This part is the lid of a weatherproof electronics box on a patrol robot, and the base for a lidar on top. The datum is the centre of its lower face; sizes in mm.

1. Box rim: 280 square, with 9 corner radii and a 4 wall. M5 threads lie at (±129, ±129), with 1 thick spacers on them and a sponge gasket between.
2. On top lies a flat plate, 250 square. Four M5 screws at (±66, ±40) hold it and the lidar's mount, and reach 12 into this part. They must not open a way for water.
3. Leads in the box rise up to 2.3 above the lower face.
4. The load on top is 2.3 kg; with jolts of 5 g that is about 115 N.
5. Rain, sun, and immersion to 1 m.
6. It comes off for service.
7. 50 a year.

Blind threads need thick metal in four places and the rest can be thin, which is what a casting gives. Milling it from solid would start from a 4.7 kg block. So it is sand cast in A356, with 4 mm walls and 1.5° of draft, then faced at the rim, drilled, tapped and powder coated.

It is 22 mm high. Four bosses hang inside, 14 mm across at the root, and end 19 mm below the top. Their holes are 15.1 mm deep, with 13.5 mm of thread, so 3.9 mm of metal stays closed under each. The boss ends stand 3 mm above the lower face, just clear of the leads.

Posts fill the corners. The cover screws sit in pockets 10 mm deep, with 12 mm of metal under their heads. The upper edges are rounded by 4 mm and the corners cut by sloping facets, outside the 250 mm plate.

The model, in FreeCAD:

```python
"""Box cover. Drawn upside down, as it is cast: its top lies on z = 0 and its lower face on z = 22."""

import math
import FreeCAD as App
import Part
from FreeCAD import Vector

FRONT, REAR = -1, 1
ENDS = (FRONT, REAR)
PITCH = {3: 0.5, 4: 0.7, 5: 0.8, 6: 1, 8: 1.25, 10: 1.5, 12: 1.75}
CLEAR = {3: 3.4, 4: 4.5, 5: 5.5, 6: 6.6, 8: 9}
BOX_W = 280
BOX_WALL = 4
BOX_R = 9
BOX_DRAFT = 1.5
BOX_LEAN = math.tan(math.radians(BOX_DRAFT))
COVER_H, COVER_EDGE, COVER_FACET = 22, 4, (18, 10)  # a facet at each upper corner: along the edges, down
BOX_CORNERS = [(u * 129, v * 129) for u in ENDS for v in ENDS]
CORNER_D = 17
COVER_SEAT, COVER_THREAD, COVER_BOSS_H = 10, (5, 13.5), 19
RISER_SCREWS = [(u * 66, v * 40) for u in ENDS for v in ENDS]


def tapped(d, depth, at):
    """Cutters for a blind tapped hole going up from the given place, drilled two pitches deeper."""
    return [
        Part.makeCylinder(d / 2, depth, at),
        Part.makeCylinder(round(d - PITCH[d], 1) / 2, depth + 2 * PITCH[d], at),
    ]


def rounded_wire(corners, z):
    """A closed outline of square corners, each given as x, y and its radius."""
    arcs = []
    for i, (x, y, r) in enumerate(corners):
        corner = Vector(x, y, z)
        before = Vector(*corners[i - 1][:2], z) - corner
        after = Vector(*corners[(i + 1) % len(corners)][:2], z) - corner
        before.normalize()
        after.normalize()
        middle = corner + (before + after) * (r * (1 - math.sqrt(0.5)))
        arcs.append((corner + before * r, middle, corner + after * r))
    edges = []
    for i, arc in enumerate(arcs):
        edges.append(Part.Arc(*arc).toShape())
        edges.append(Part.LineSegment(arc[2], arcs[(i + 1) % len(arcs)][0]).toShape())
    return Part.Wire(edges)


def box_outline(inset, z):
    half = BOX_W / 2 - inset
    return rounded_wire([(half, half, BOX_R), (-half, half, BOX_R), (-half, -half, BOX_R), (half, -half, BOX_R)], z)


def box_room(inset, posts, z):
    """The inside of the box or its cover, with a post in each corner."""
    half = BOX_W / 2 - inset
    post = BOX_CORNERS[-1][0] - posts / 2
    quarter = [(half, post, 3), (post, post, CORNER_D / 2), (post, half, 3)]
    corners = []
    for _ in range(4):
        corners += quarter
        quarter = [(-y, x, r) for x, y, r in quarter]
    return rounded_wire(corners, z)


def edges_at(shape, z):
    return [e for e in shape.Edges if abs(e.CenterOfMass.z - z) < 0.01]


def cast_block(high):
    return Part.makeLoft([box_outline(high * BOX_LEAN, 0), box_outline(0, high)], True, False)


def cast_tub(high):
    """A drafted tub with corner posts, its floor on z = 0 and its rim at the given height."""
    room = Part.makeLoft(
        [box_room(BOX_WALL + (high - z) * BOX_LEAN, CORNER_D + 2 * (high - z) * BOX_LEAN, z) for z in (BOX_WALL, high)],
        True, False)
    tub = cast_block(high).cut(room)
    return tub.makeFillet(2.5, edges_at(tub, BOX_WALL))


def roots(tub):
    """The edges where the bosses meet the floor."""
    return [e for e in edges_at(tub, BOX_WALL) if isinstance(e.Curve, Part.Circle) and abs(e.Curve.Radius - 7) < 0.01]


def cover_casting():
    cover = cast_tub(COVER_H)
    cover = cover.makeFillet(COVER_EDGE, edges_at(cover, 0))
    along, down = COVER_FACET
    for u, v in ((u, v) for u in ENDS for v in ENDS):
        corner = Part.makeBox(80, 80, 40, Vector(-40, -40, -40))
        corner.Placement = App.Placement(
            Vector(u * BOX_W / 2, v * BOX_W / 2, down),
            App.Rotation(Vector(0, 0, 1), Vector(-u * down, -v * down, along)))
        cover = cover.cut(corner)
    bosses = [Part.makeCone(7, 6, COVER_BOSS_H - BOX_WALL, Vector(x, y, BOX_WALL)) for x, y in RISER_SCREWS]
    cover = cover.fuse(bosses).removeSplitter()
    return cover.makeFillet(2, roots(cover))


holes = []
for x, y in BOX_CORNERS:
    holes.append(Part.makeCylinder(CLEAR[5] / 2, COVER_H + 1, Vector(x, y, 0)))
    holes.append(Part.makeCylinder(10 / 2, COVER_SEAT, Vector(x, y, 0)))
for x, y in RISER_SCREWS:
    holes += tapped(*COVER_THREAD, Vector(x, y, 0))

result = cover_casting().cut(holes)
Part.show(result)
```
